The gripping tip is what touches the panel. Two face each other in every gripper, so 1200 a year plus spares.

Datum: the holder's inner face. The grip plane is 11.25 mm in front of it. The holder is threaded M10 × 1.25 right through its 14.5 mm, with a 90° cone, 15.6 mm wide, at its mouth. A lock nut 7.8 mm thick goes on behind. From the position where two tips just meet, each must adjust 1.5 mm back and 5 mm forward, and a fitter does this with spanners on the boom.

Normal grip is 500 N, with 1000 N at worst. The sheet is soft steel or aluminium, often oily, and must not slip when a 5 kg panel is moved at 3 g. Marks are allowed.

Friction alone is doubtful on oily sheet, so the face must bite. Eight grooves each way, 2 mm apart and 0.95 mm deep, leave 37 whole teeth on the 13 mm face, each about 0.1 mm square at its top. At 500 N that is 13.5 N on each, or 1350 MPa, enough to press into soft sheet. The holding force is still to be tested.

I turn the tip from hexagon bar, 14 mm across flats, so the spanner flats come with the stock. The grooves are milled. The steel is 16MnCr5 with the head case-hardened to 58 HRC: hard teeth on a tough stud.

The stud is 30 mm long. With the tip 5 mm forward, it still passes 2 mm through the lock nut. A relief behind the head ends the thread.

The head is 10.6 mm high, and its underside is chamfered to sink 0.9 mm into the holder's cone. That gives the 1.5 mm of backward travel without a shorter head.

The part in build123d (millimetres):

```python
"""Tip. Its origin is under the head; the serrated face looks toward +Z."""

from math import sqrt
from build123d import *

TIP_D = 10
TIP_PITCH = 1.25
TIP_AF = 14
TIP_HEAD = 10.6
TIP_STUD = 30
TIP_RELIEF_D, TIP_RELIEF_W, TIP_RELIEF_R = 8.2, 2.5, 0.5
TIP_FACE_D, TOOTH_PITCH, TOOTH_DEPTH, GROOVES = 13, 2, 0.95, 8
TIP_SEAT_D = 13.8


def section(points, plane=Plane.XZ):
    """A closed outline on a plane; a corner with a third number is rounded to that radius."""
    with BuildSketch() as outline:
        with BuildLine():
            Polyline([p[:2] for p in points], close=True)
        make_face()
        for x, y, radius in (p for p in points if len(p) == 3):
            fillet(outline.vertices().sort_by_distance((x, y, 0))[0], radius)
    return plane * outline.sketch


GROOVE_AT = [(k - (GROOVES - 1) / 2) * TOOTH_PITCH for k in range(GROOVES)]

stud, neck, corner, start = TIP_D / 2, TIP_RELIEF_D / 2, TIP_AF / sqrt(3) + 0.1, 0.8 * TIP_PITCH
with BuildPart() as tip:
    revolve(section([(0, -TIP_STUD), (stud - start, -TIP_STUD), (stud, start - TIP_STUD), (stud, -TIP_RELIEF_W),
                     (neck, -TIP_RELIEF_W, TIP_RELIEF_R), (neck, 0, TIP_RELIEF_R), (TIP_SEAT_D / 2, 0),
                     (corner, corner - TIP_SEAT_D / 2), (corner, TIP_HEAD - corner + TIP_FACE_D / 2), (TIP_FACE_D / 2, TIP_HEAD), (0, TIP_HEAD)]), Axis.Z)
    with BuildSketch():
        RegularPolygon(TIP_AF / 2, 6, major_radius=False)
    extrude(amount=TIP_STUD + 1, both=True, mode=Mode.INTERSECT)
    for plane in (Plane.XZ, Plane.YZ):
        for at in GROOVE_AT:
            vee = [(at, TIP_HEAD - TOOTH_DEPTH), (at + TOOTH_DEPTH + 0.1, TIP_HEAD + 0.1), (at - TOOTH_DEPTH - 0.1, TIP_HEAD + 0.1)]
            extrude(section(vee, plane), TIP_AF, both=True, mode=Mode.SUBTRACT)

result = tip.part
```
